This is the leg that takes the long step on a 245 g walking toy built from blocks on an 8 mm grid.

- Hip: a pin's cross end, 4.75 mm over its 1.8 mm arms, which turns with the leg.
- Knee: a smooth 4.8 mm pin, 24 mm from the hip, with a 6 mm collar and 5.3 mm sprung lips.
- While the foot is down, the hip's height above the rail line and the slope of the hip-to-knee line below horizontal run through 27.4 mm and 63°, 21.1 mm and 52°, then 11.2 mm and 31°.
- At all three the leg's lowest point must lie 32 to 38 mm below the rail line.
- On half of the legs a short beam is pinned beside the lower end, by two 4.8 mm pins 8 mm apart.
- Neighbours pass 4.1 mm from the leg's middle plane.
- If the foot is blocked in mid-step, it is pushed with 4 N, about 37 mm from the knee.

Make 40,000 a year.

A straight leg 64 mm long would reach 33 mm below the rail line at the first position, but only 26 mm at the last. The body would drop by more than 7 mm. So the leg runs straight for 48 mm and then bends by 45° for 16 mm. Its rounded end, of 3.7 mm radius, then reaches 34, 36 and 33 mm.

It is a moulded ABS beam of nine holes, 7.4 mm wide and 7.8 mm thick. The hip is a cross hole with four small crush ribs, so pin and leg turn together. The foot's end has a cross hole too. The seven holes between are 4.9 mm, with recesses in both faces; the third after the hip is the knee, and those at the bend and just past it take the extra beam.

A blocked foot bends the knee's section with 4 x 37 = 148 N mm. Over about 45 mm³ that is 3.3 MPa, so ABS has plenty in hand.

CAD program (build123d, mm):

```python
"""Long leg."""

from math import cos, radians, sin, tan
from build123d import *

PITCH = 8
BEAM_W, BEAM_T = 7.4, 7.8
HOLE_D, RECESS_D, RECESS_DEPTH, RECESS_DRAFT = 4.9, 6.2, 0.8, 2
BEND = 45
BEAM_DRAFT = 1
EDGE_BLEND = 0.3
CROSS_D = 4.75
CROSS_ARM = 1.8
CROSS_LAND = 4
CROSS_PLAY, CROSS_RIB_W, CROSS_RIB_L, CROSS_GRIP = 0.04, 0.4, 0.6, 0.09  # a cross hole's play, and the crush ribs that grip in it


def polar(start, length, angle):
    return start[0] + length * cos(radians(angle)), start[1] + length * sin(radians(angle))


def walls(builder):
    """The faces along Z, which take the draft."""
    return [face for face in builder.faces() if abs(face.normal_at().Z) < 0.5]


def cross_socket():
    """The hole for a cross: its flanks carry the torque."""
    with BuildSketch() as socket:
        with PolarLocations(0, 2, angular_range=180):
            Rectangle(CROSS_D + CROSS_PLAY, CROSS_ARM + CROSS_PLAY)
    return socket.sketch


def cross_ribs():
    """A crush rib at the end of each arm grips the cross; it is short, so that a child's fingers can slide the piece on and off."""
    with BuildPart() as ribs:
        with PolarLocations((CROSS_D - CROSS_GRIP) / 2, 4):
            Box(CROSS_ARM, CROSS_RIB_W, CROSS_RIB_L, align=(Align.MIN, Align.CENTER, Align.CENTER))
    return ribs.part


def drafted_cross_hole():
    """A beam's cross hole: it guides over a land, grips in the middle of that, and opens toward both faces."""
    ribs = cross_ribs()
    with BuildPart() as hole:
        with BuildSketch(Plane.XY.offset(CROSS_LAND / 2)):
            add(cross_socket())
        extrude(amount=(PITCH - CROSS_LAND) / 2)
        draft(walls(hole), Plane.XY.offset(CROSS_LAND / 2), -BEAM_DRAFT)
        extrude(cross_socket(), amount=CROSS_LAND / 2)
        mirror(about=Plane.XY)
        add(ribs, mode=Mode.SUBTRACT)
    return hole.part


def pin_hole(recesses=(1, -1)):
    """A pin hole through one beam's thickness, with the recesses for collar and lip."""
    with BuildPart() as hole:
        Cylinder(HOLE_D / 2, PITCH)
        flare = RECESS_DEPTH * tan(radians(RECESS_DRAFT))
        with Locations(*[Plane((0, 0, end * BEAM_T / 2), x_dir=(1, 0, 0), z_dir=(0, 0, end)) for end in recesses]):
            Cone(RECESS_D / 2 - 2 * flare, RECESS_D / 2, 2 * RECESS_DEPTH)
    return hole.part


def beam(*arms, cross_first=False, cross_last=False):
    """A beam of straight arms (pitches, direction) from a hole at the origin, its holes along Z; its faces are plain."""
    holes, corners = [((0, 0), arms[0][1])], [(0, 0)]
    for pitches, angle in arms:
        holes += [(polar(corners[-1], PITCH * (k + 1), angle), angle) for k in range(pitches)]
        corners.append(holes[-1][0])
    crossed = [0] * cross_first + [len(holes) - 1] * cross_last
    round_cutter, cross_cutter = pin_hole(), drafted_cross_hole()
    with BuildPart() as part:
        with BuildSketch():
            for start, (pitches, angle) in zip(corners, arms):
                with Locations(polar(start, pitches * PITCH / 2, angle)):
                    SlotCenterToCenter(pitches * PITCH, BEAM_W, rotation=angle)
        extrude(amount=BEAM_T / 2, taper=BEAM_DRAFT)
        fillet(part.faces().sort_by(Axis.Z)[-1].edges(), EDGE_BLEND)
        mirror(about=Plane.XY)
        with Locations(*[spot for k, (spot, _) in enumerate(holes) if k not in crossed]):
            add(round_cutter, mode=Mode.SUBTRACT)
        for spot, angle in (holes[k] for k in crossed):
            with Locations(Location(spot, angle)):
                add(cross_cutter, mode=Mode.SUBTRACT)
    return part.part


result = beam((6, 0), (2, -BEND), cross_first=True, cross_last=True)
```
